Each shock absorber on this toy car needs a ring by which a child or parent can set the spring harder.

All distances run along the shock from its upper eye. The aluminium tube has an outside M10 x 0.75 thread from 9.5 to 22 mm. A cap 13.6 mm across covers it down to 13 mm. The spring is 15 mm outside, of 1 mm wire, 48 mm long when free, with a rate of 0.5 N/mm. Its lower end rests at 55 mm.

Backed off, the ring should leave the spring pushing about 4.8 N. Fully on, it should push half as hard again. Suspension travel then adds 10.6 mm of squeeze. It is turned by bare fingers, sometimes wet. Quantity: 120,000 a year.

The spring must be 9.5 mm shorter than free to push 4.8 N, so its upper seat lies at 55 − 38.5 = 16.5 mm. Against the cap at 13 mm that leaves a 3.5 mm thick ring.

A 1 mm spigot, 12.7 mm across, reaches into the spring's 13 mm inside and centres it. It also lengthens the thread to 4.5 mm. From its rest against the cap, the collar can go down 4.5 mm, which is six turns, until its end reaches the end of the tube's thread. The spring then pushes 14 × 0.5 = 7.0 N. With full travel the load is 12.3 N, little for this thread.

The outside is 16 mm, wider than the cap, with 16 round grooves for wet fingers. I mould it in PA6-GF30 and tap the thread afterwards, which avoids an unscrewing core in the tool.

CAD program (build123d, mm):

```python
"""Shock collar. Backed off, the spring just carries the car; six turns down, where the thread runs out, it presses half as hard again."""

from math import cos, radians, sin, tan
from build123d import *

DRAFT = 1.0
CUP_END = 13
SPRING_FROM = 16.5
TUBE_D = 10
SHOCK_SPRING_D = 15
SHOCK_WIRE = 1.0


def polar(r, angle, about=(0, 0)):
    return (about[0] + r * cos(radians(angle)), about[1] + r * sin(radians(angle)))


CUT = Mode.SUBTRACT


def peg(places, d, z0, z1, draft=0.0, mode=Mode.ADD, plane=Plane.XY):
    """Round features of diameter d at z0, narrowing toward z1."""
    high, way = abs(z1 - z0), (0, 0, 1 if z1 > z0 else -1)
    seats = [Plane(origin=(*at, z0), z_dir=way) for at in (places if isinstance(places, list) else [places])]
    tip = d / 2 - high * tan(radians(draft))
    add([plane * (Solid.make_cone(d / 2, tip, high, s) if draft else Solid.make_cylinder(d / 2, high, s)) for s in seats], mode=mode)


def hole(places, d, mouth, floor, draft=0.0, plane=Plane.XY):
    peg(places, d, mouth, floor, draft, CUT, plane)


thread = TUBE_D
draft = 0

with BuildPart() as collar:
    peg((0, 0), 16, SPRING_FROM, CUP_END, DRAFT)
    hole([polar(8.3, 22.5 * k) for k in range(16)], 1.5, CUP_END, SPRING_FROM - 1)
    peg((0, 0), SHOCK_SPRING_D - 2 * SHOCK_WIRE - 0.3, SPRING_FROM, SPRING_FROM + 1, DRAFT)
    hole((0, 0), thread, SPRING_FROM + 1, CUP_END, draft)  # M10 x 0.75

result = collar.part
```
